A hydraulic quick coupler needs a front body that receives a 24.5 mm plug and holds it with 4 mm steel balls against 6.6 kN. From its front face, the balls sit at 5 mm, with centres 14.25 mm from the axis when free and 13.2 mm when locked under a sliding sleeve of 30.4 mm bore; that sleeve also has a 34.6 mm bore, a 33.7 mm spring bearing at 22 mm, and a 1 mm wire stop ring at 24 mm that must close to pass. Inside, a face ring with a 25.9 mm flange stops at 11.5 mm, a 24.8 mm spring follows it, and a 28.65 mm guide flange seats at 39 mm, clamped by a spigot whose M30 x 1 thread lies between 41.5 and 48.5 mm, a joint that pressure loads with 15.8 kN; outside, a 34.5 mm wear ring rides between 38 and 47 mm, and the rear end, at 50 mm, is a stop. It works in mud and wash water, and 20,000 are made yearly.

Twelve balls bring the load to 550 N each. Their hole walls must be hard but the thread tough, so the body is 16MnCr5, turned from tube, with only the nose case-hardened, then ground on its fits and zinc plated.

Each hole is 4.1 mm, drilled from outside in a jig, and ends in a 3.8 mm throat. The throat stops the ball 0.15 mm below its locked place, so it cannot fall into the bore. The webs between holes total about 98 mm², so 6.6 kN gives 67 MPa.

The socket is 24.65 mm, 0.15 mm over the plug. Behind it the bore widens to 26 mm, and that shoulder stops the face ring. A 28.7 mm register centres the guide.

Outside, a 30 mm barrel leaves room for the sleeve's spring, and a 34.4 mm collar gives the spring its seat and runs in the wear ring. The stop ring's groove has a 32.5 mm floor, deep enough for the wire to close and let the sleeve pass.

The part in CadQuery (millimetres):

```python
"""Ball body."""

from math import radians, sqrt, tan
import cadquery as cq

PLAY = 0.2
EDGE = 0.3
HSS_POINT = 118
SOCKET_D = 24.65
PLUG_ENTRY, PLUG_GROOVE = 16, 11.5
BALL_D, BALLS, BALL_HOLE_D = 4, 12, 4.1
BALL_THROAT_D, BALL_SPARE = 3.8, 0.15  # a reamed throat stops each ball this far below its locked place
LOCK_STROKE = 3.5
SLEEVE_L = 32.5
SLEEVE_BORE = 30.4
POCKET_D = 34.6
HEEL_L = 3.5
STOP_WIRE = 1
BODY_AT, FACE_SUNK, SOCKET_MOUTH_D = 1, 0.5, 26.6
BARREL_D, COLLAR_D = 30, POCKET_D - PLAY
BODY_L, COLLAR_Z, CHAMBER_D, SEAT_Z = 50, 22, 26, 39
REGISTER_D, REGISTER_L = 28.7, 1.5  # centres the guide, and the guide centres the rear body
JOINT_THREAD, JOINT_PITCH = 30, 1  # M30 x 1 between the bodies, tightened to 95 Nm with the collar in a split clamp
FACE_SKIRT_L = 11
FACE_AT = BODY_AT + FACE_SUNK
BALL_AT = FACE_AT + PLUG_ENTRY - PLUG_GROOVE
STOP_RING_AT = SLEEVE_L - HEEL_L - LOCK_STROKE - STOP_WIRE / 2
BALL_IN_R = (SLEEVE_BORE - BALL_D) / 2 - BALL_SPARE
THROAT_EDGE_R = BALL_IN_R - sqrt(BALL_D**2 - BALL_THROAT_D**2) / 2
DRILL_TIP_R = THROAT_EDGE_R - BALL_THROAT_D / 2 / tan(radians(HSS_POINT / 2))
RING_GROOVE = (32.5, STOP_RING_AT - BODY_AT - STOP_WIRE / 2, 1.1)  # the ring closes right into it
BODY_RELIEF = (JOINT_THREAD + 0.3, SEAT_Z + REGISTER_L, 2 * JOINT_PITCH)


def point_length(d, angle):
    """Length of a drill's cone."""
    return d / 2 / tan(radians(angle / 2))


ring_d, ring_z, ring_w = RING_GROOVE
relief_d, relief_z, relief_w = BODY_RELIEF
BODY_BORE = [
    (SOCKET_MOUTH_D, 0), (SOCKET_D, FACE_SUNK), (SOCKET_D, FACE_SUNK + FACE_SKIRT_L),
    (CHAMBER_D, FACE_SUNK + FACE_SKIRT_L), (CHAMBER_D, SEAT_Z), (REGISTER_D, SEAT_Z), (REGISTER_D, relief_z),
    (relief_d, relief_z), (relief_d, relief_z + relief_w), (JOINT_THREAD, relief_z + relief_w),
    (JOINT_THREAD, BODY_L - EDGE), (JOINT_THREAD + 2 * EDGE, BODY_L)]


def radial_hole(d, tip_r):
    """What a drill takes out, coming along -X until its tip is tip_r from the axis."""
    return (
        cq.Workplane("XY", origin=(0, 0, BALL_AT - BODY_AT))
        .polyline([(tip_r, 0), (BARREL_D, 0), (BARREL_D, d / 2), (tip_r + point_length(d, HSS_POINT), d / 2)])
        .close()
        .revolve(360, (0, 0, 0), (1, 0, 0))
    )


throat, ball_hole = radial_hole(BALL_THROAT_D, SOCKET_D / 4), radial_hole(BALL_HOLE_D, DRILL_TIP_R)
body = (
    cq.Workplane("XZ")
    .moveTo(BARREL_D / 2 - EDGE, 0)
    .lineTo(BARREL_D / 2, EDGE)
    .lineTo(BARREL_D / 2, COLLAR_Z - 0.5)
    .tangentArcPoint((0.5, 0.5))
    .lineTo(COLLAR_D / 2 - EDGE, COLLAR_Z)
    .lineTo(COLLAR_D / 2, COLLAR_Z + EDGE)
    .lineTo(COLLAR_D / 2, ring_z)
    .lineTo(ring_d / 2, ring_z)
    .lineTo(ring_d / 2, ring_z + ring_w)
    .lineTo(COLLAR_D / 2, ring_z + ring_w)
    .lineTo(COLLAR_D / 2, BODY_L - EDGE)
    .lineTo(COLLAR_D / 2 - EDGE, BODY_L)
    .polyline([(d / 2, z) for d, z in reversed(BODY_BORE)], includeCurrent=True)
    .close()
    .revolve(360, (0, 0, 0), (0, 1, 0))
)
for i in range(BALLS):
    for tool in (throat, ball_hole):
        body = body.cut(tool.rotate((0, 0, 0), (0, 0, 1), i * 360 / BALLS))

result = body
```
